Fingers pull on this soft cover of a pipe cutter's moving handle with up to 300 N, in wet gloves too, and 100,000 are needed a year. It is carried by a hard PP shell 1 mm thick that sits on the handle; from the handle's pivot, with x toward the tip, the shell's underside runs from its front end at about (21, -8) through (29, -8), (44, -3), (78, 0) and (120, -6.5) to its rear end at (146, -13), and it narrows from 17.5 mm wide at x = 44 to 14.5 mm at x = 146. Grip and shell together must be held on the handle without glue or screws, through holes of 3.6 mm in its 3 mm floor at x = 64, 88, 110 and 132.

A soft skin that must not creep round under a wet hand is best moulded straight onto its shell, so this is TPE overmoulded on the PP.

The underside is shaped for the fingers. It has a hollow near x = 50 for the first finger, a ridge at 57 that keeps the hand from sliding toward the jaw, and a long hollow around 77 for the others. Toward the tip it drops away again and holds the hand from the other side. Five shallow cross grooves, 4 mm apart, add hold.

Four studs of the same rubber pass through the shell and snap into the handle. Each has a 3.5 mm neck and a 5 mm head that tapers to a blunt point, so it can be pushed through a 3.6 mm hole. The neck is 2.9 mm long for the 3 mm floor, so the stretched rubber draws the shell down tight. The heads are soft enough to strip off the mould's core.

The model, in FreeCAD:

```python
"""Lower grip."""

import FreeCAD as App
import Part
from FreeCAD import Vector
from math import radians, sin, tan

SHELL_T, SHELL_RIM = 1, 1.8
GRIP_DRAFT = 2.5
LUG_D, LUG_HEAD, LUG_NECK = 3.5, 5, 2.9  # the neck is a little shorter than the wall is thick, so that it draws the grip down
LEVER_HALF = 9.8
LEVER_DRAFT = 1.5
LEVER_TAPER = 0.7
LOWER_WALL = 1.5
LOWER_HALF = 10.1
LOWER_ROWS = [(15, -8.2, 3), (21, -8.9, 4), (27, -9.5, 5), (33, -9.3, 6), (38, -7.3, 6.5), (44, -4.8, 6.5), (50, -4.1, 6.5), (57, -5.6, 6.5),
              (62, -4.4, 6.5), (68, -2, 6.5), (77, -0.9, 6.5), (88, -2.1, 6.5), (103, -4.7, 6.5), (120, -8, 6.5), (135, -11.7, 5.5), (149, -16.3, 3)]
LOWER_SEAM = [(-20, -16), (11.4, -16), (45.6, 11.7, 58), (104.6, 6.5, 250), (145.4, -5.3, 7), (146.6, -24), (170, -24), (170, 40), (-20, 40)]
LOWER_CORE = [(0, -7.3, 6), (29.3, -7.3, 17), (43.6, -1.7, 25), (77.6, 2.1, 100), (119.6, -5.4, 200), (165, -16.4, 6), (165, 30, 6), (0, 30, 6)]
LOWER_GROOVES = [(66.5, -2.4), (70.5, -1.5), (74.5, -1), (78.5, -0.9), (82.5, -1.3)]
LOWER_LUGS = [(64, 0.6), (88, 0.2), (110, -3.7), (132, -8.4)]


def outline(corners):
    """A closed outline through corners (x, y) or (x, y, radius)."""
    points = [Vector(c[0], c[1], 0) for c in corners]
    bends = []
    for i, corner in enumerate(corners):
        point = points[i]
        if len(corner) == 3:
            radius = corner[2]
            back = (points[i - 1] - point).normalize()
            onward = (points[(i + 1) % len(points)] - point).normalize()
            angle = back.getAngle(onward) / 2
            reach = radius / tan(angle)
            middle = point + (back + onward).normalize() * (radius / sin(angle) - radius)
            bends.append((point + back * reach, middle, point + onward * reach))
        else:
            bends.append((point,))
    edges = []
    for bend, following in zip(bends, bends[1:] + bends[:1]):
        if len(bend) == 3:
            edges.append(Part.Arc(*bend).toShape())
        edges.append(Part.LineSegment(bend[-1], following[0]).toShape())
    return Part.Wire(edges)


def grown(corners, by):
    return Part.Face(outline(corners)).makeOffset2D(by, 2)


def half_width(half, along, x):
    return half - x * tan(radians(along))


def grip_skin(rows, half, along, inset=0):
    """A grip's outer body: a loft along x of rounded sections, with its crown down."""
    sections = []
    for x, crown, radius in rows:
        w = half_width(half, along, x) - inset
        top, foot, wide = crown + inset, crown + 24, w + 24 * tan(radians(GRIP_DRAFT))
        section = outline([(-wide, foot), (wide, foot), (w, top, radius - inset), (-w, top, radius - inset)])
        section.Placement = App.Placement(Vector(x, 0, 0), App.Rotation(Vector(0, 1, 0), 90))
        sections.append(section)
    return Part.makeLoft(sections, True, False, False, 8)


def grooves(places, half, deep, inner):
    """Shallow grooves across a crown, which run out down the sides."""
    cuts = []
    for x, y in places:
        profile = [(half, -2), (0.3, deep), (-0.3, deep), (-half, -2), (half, -2)]
        wire = Part.makePolygon([Vector(x + px, y + py, -15) for px, py in profile])
        cuts.append(Part.Face(wire).extrude(Vector(0, 0, 30)).cut(inner))
    return cuts


def lug(at):
    """A mushroom stud of a grip's rubber, which passes through its shell."""
    r, barb, top = LUG_D / 2, LUG_HEAD / 2, SHELL_T + 0.55
    x, y = at
    up = Vector(0, 1, 0)
    stem = Part.makeCylinder(r, top + LUG_NECK, Vector(x, y - top, 0), up)
    rim = Part.makeCylinder(barb, 0.5, Vector(x, y + LUG_NECK, 0), up)
    tip = Part.makeCone(barb, r - 0.5, 2, Vector(x, y + LUG_NECK + 0.5, 0), up)
    return stem.multiFuse([rim, tip])


def lower_seat():
    """All that is lever and not grip, with the grip's shell."""
    along, up = tan(radians(LEVER_TAPER)), tan(radians(-LEVER_DRAFT))
    flank = Part.makeBox(400, 200, 30, Vector(-200, -100, 0))
    flank.Placement = App.Placement(
        Vector(0, 0, LEVER_HALF - LOWER_WALL + SHELL_T),
        App.Rotation(Vector(0, 0, 1), Vector(along, up, 1)),
    )
    core = grown(LOWER_CORE, SHELL_T).extrude(Vector(0, 0, 15)).cut(flank)
    side = max(core.Faces, key=lambda f: f.CenterOfMass.z)
    core = core.makeFillet(4.7 + SHELL_T, side.Edges)
    core = core.fuse(core.mirror(Vector(0, 0, 0), Vector(0, 0, 1))).removeSplitter()
    seam = grown(LOWER_SEAM, SHELL_RIM)
    seam.translate(Vector(0, 0, -30))
    return seam.extrude(Vector(0, 0, 60)).fuse(core)


def lower_skin():
    inner = grip_skin(LOWER_ROWS, LOWER_HALF, LEVER_TAPER, 0.3)
    return grip_skin(LOWER_ROWS, LOWER_HALF, LEVER_TAPER).cut(grooves(LOWER_GROOVES, 1.1, 2.5, inner))


grip = lower_skin().cut(lower_seat())
for at in LOWER_LUGS:
    grip = grip.fuse(lug(at))

result = grip
Part.show(result)
```
